A motor drives an oil pump below it at 2700 rpm and 0.32 N m, and the two shafts need a link that forgives slight misalignment. Measured from the tip of the pump's shaft, that shaft is 5 mm across for 14.5 mm down, and the motor's 8 mm shaft ends 63.1 mm above, ±0.5 mm; each ends in a flat tang 2.9 mm thick and 7.5 mm long. The link turns in a 15 mm bore, dry or in mineral oil, must never let the motor press on the pump's shaft, even when 35 K warmer, and must catch the motor's shaft as it is lowered in blind; we need 3,000 a year.

The link floats between the two tangs. It is 89.6 mm long with a slot 14 mm deep in each end, so 61.6 mm lies between the slot floors, 1.5 mm less than between the shafts. Warming takes at most 89.6 x 0.00011 x 35 = 0.34 mm of that and the motor's tolerance 0.5 mm, so the motor still does not press on the pump.

Acetal runs dry or in oil. It is turned from 14 mm rod, which clears the bore by 0.5 mm, and a 3 mm cutter mills the slots. They cross at right angles, so each tang can tilt and slide a little in its own slot when the shafts are out of line.

The smaller tang bears over 7 mm: 6 x 320 / (5² x 7) = 11 MPa at its edges, which acetal carries.

Sockets of 5.2 and 8.2 mm centre the shafts. A funnel 2.2 mm wider all round leads each shaft in.

The model, in FreeCAD:

```python
"""Coupling. Crossed slots take the two tangs; a socket with a funnel at each end finds the shaft and centres on it. It runs dry or in oil.

z = 0 is its lower end, 14 mm below the tip of the pump's shaft; z points up to the motor.
"""

import FreeCAD as App
import Part
from FreeCAD import Vector

LID_T = 3
LID_Z = 192
DECK = LID_Z + LID_T
MOTOR_SHAFT = 8
MOTOR_REACH = 32
BELL_H = 37
CARRIER_H = 72
BODY_T = 20
PLATE_T = 4.6
BELL_Z = LID_Z - BELL_H
CARRIER_Z = BELL_Z - CARRIER_H
BODY_Z = CARRIER_Z - BODY_T
PLATE_Z = BODY_Z - PLATE_T
SHAFT_TOP = 41.5
TANG_D = 5
COUPLING_D = 14
SLOT_W = 3
SLOT_L = 14
SOCKETS, SOCKET_L, FUNNEL = (TANG_D + 0.2, MOTOR_SHAFT + 0.2), 7, 2.2
END_PLAY = 1.5  # under the motor's tang, so that the motor never presses on the pump's shaft
COUPLING_Z = PLATE_Z + SHAFT_TOP - SLOT_L
COUPLING_L = DECK - MOTOR_REACH - END_PLAY + SLOT_L - COUPLING_Z

DOWN = App.Rotation(Vector(1, 0, 0), 180)
CROSSED = App.Rotation(Vector(0, 0, 1), 90)


def end_cut(socket):
    """Socket, funnel and slot of one end, going up from z = 0, with the slot along x."""
    bore = Part.makeCylinder(socket / 2, SOCKET_L)
    mouth_r = socket / 2 + FUNNEL
    funnel = Part.makeCone(mouth_r, mouth_r - (FUNNEL + 1), FUNNEL + 1)
    slot = Part.makeBox(2 * COUPLING_D, SLOT_W, SLOT_L, Vector(-COUPLING_D, -SLOT_W / 2, 0))
    return bore.multiFuse([funnel, slot])


coupling = Part.makeCylinder(COUPLING_D / 2, COUPLING_L)
ends = (App.Placement(Vector(0, 0, 0), CROSSED), App.Placement(Vector(0, 0, COUPLING_L), DOWN))
for socket, end in zip(SOCKETS, ends):
    coupling = coupling.cut(end_cut(socket).transformed(end.toMatrix()))

result = coupling.removeSplitter()
Part.show(result)
```
